The main diaphragm of a gas valve needs an upper plate that clamps its middle, seats the closing spring and stops the lift at 2.5 mm. With the plate's underside as zero, it rests on an 8 mm collar and presses a rubber sheet over a 27 mm circle, beside which the sheet folds upwards; an M5 stem with a nut 8 mm across flats passes through the middle, and a 1.52 mm bleed tube, 11.9 mm off the axis, ends at 1.5 mm. The spring, 14.5 mm outside, reaches from 1.2 to 10.2 mm when the valve is shut, and the bonnet above is 35 mm wide up to 2.7 mm, then narrows to 26 mm at its flat roof at 5.7 mm, where a 15.5 mm spring pocket opens. Up to 755 N (1 MPa × 755 mm²) can push it against that roof, in nitrogen or dry air that allows no rust or plating; 1,500 are made a year.

One plate has to clamp, seat a spring and act as a stop, all inside the gas. It is turned from stainless 316L, which needs no plating, and all its main shapes are round.

The flange is 27 mm across and 1.5 mm thick, with edges rounded by 0.5 mm so that they don't cut the rubber that folds beside them.

Above it the cup narrows to 19 mm. At full width it would hit the bonnet's cone, which is only 26 mm wide at the roof. Its top stands at 3.2 mm, which leaves the 2.5 mm of lift below the roof at 5.7 mm. The contact ring from 15.5 to 19 mm has 95 mm², so 755 N gives 8 MPa.

The 15.5 mm pocket centres the spring with 0.5 mm of play all round, and leaves room for the nut inside it. The bleed tube's hole is 1.7 mm, a loose fit, so that the plate drops over the tube.

The part in CadQuery (millimetres):

```python
"""Diaphragm cup."""

import math

import cadquery as cq

M5 = (5, 0.8, 4.2)
SLIP = 0.1
RIM_GAP = 0.8
HOLDER_D = 27
CUP_T = 1.5
CUP_STOP_D = 19
BLEED_TUBE_D = 1.5
BLEED_AT = (11.9 * math.cos(math.radians(135)), 11.9 * math.sin(math.radians(135)))
CUP_FLOOR = 2
CUP_TOP = 4
POCKET_D = 15.5

cup_stop = cq.Workplane("XY").circle(CUP_STOP_D / 2).extrude(CUP_TOP - RIM_GAP)

result = (
    cq.Workplane("XY")
    .circle(HOLDER_D / 2)
    .extrude(CUP_T)
    .edges("%CIRCLE")
    .fillet(0.5)
    .union(cup_stop)
    .faces(">Z")
    .workplane()
    .hole(POCKET_D, CUP_TOP - CUP_FLOOR)
    .faces(">Z")
    .workplane()
    .hole(M5[0] + SLIP)
    .faces(">Z")
    .workplane()
    .pushPoints([BLEED_AT])
    .hole(BLEED_TUBE_D + 2 * SLIP)
)
```
